- Stops liquid from running between a heated chamber and the plastic frame above it.
- The gap between them is 2.8 mm, and varies with the stack of parts below.
- Chamber rim: a rounded rectangle, 98 x 103 mm inside and about 2.3 mm wide.
- Frame above: flat, with a mouth of 98 x 103 mm on the same centre and a skirt round it, 107.8 x 112.8 mm inside.
- It is fixed to the frame before the case is closed straight down on the chamber.
- Only light pressure is allowed, as the frame is thin.
- 105 °C in use, 130 °C in a fault; water and ethanol.
- One per product, 3,000 a year.

The gap varies and the frame is thin, so the seal must be soft over a long stroke. A solid rubber ring would either miss the rim or bend the frame. Closed-cell silicone sponge gives way easily, keeps water out through its thickness and stands the heat.

I make it 4 mm thick. In a 2.8 mm gap that is a 30% squeeze, with 1.2 mm to take up before contact is lost.

The band is 4.5 mm wide on a rim of 2.3 mm. The spare width lies outside. If the rim sits 1 mm to one side, sponge still covers all of it there, and 1.3 mm of it on the opposite side. It leaves 0.4 mm to the frame's skirt, which guides it into place. The inside follows the mouth, so no sponge hangs into the chamber. A flat ring with one thickness cuts from sheet with a simple steel-rule die.

The part in build123d (millimetres):

```python
"""Gasket."""

from build123d import *

BLOCK_W = 95
BLOCK_L = 76
BAY_PLAY = 0.5  # block bay: 1 larger than the block
BAR_L = 23.5
BAY_W, BAY_L = BLOCK_W + 2 * BAY_PLAY, BLOCK_L + BAR_L + 3 * BAY_PLAY
MOUTH = (BAY_W + 2, BAY_L + 2)
GASKET_W = 4.5
GASKET_T = 4


def round_mouth(inner, outer):
    """A band round the chamber's mouth, from inner to outer off it."""
    with BuildSketch() as band:
        for off, mode in ((outer, Mode.ADD), (inner, Mode.SUBTRACT)):
            RectangleRounded(*(side + 2 * off for side in MOUTH), 1 + off, mode=mode)
    return band.sketch


with BuildPart() as gasket:
    extrude(round_mouth(0, GASKET_W), amount=GASKET_T)

result = gasket.part
```
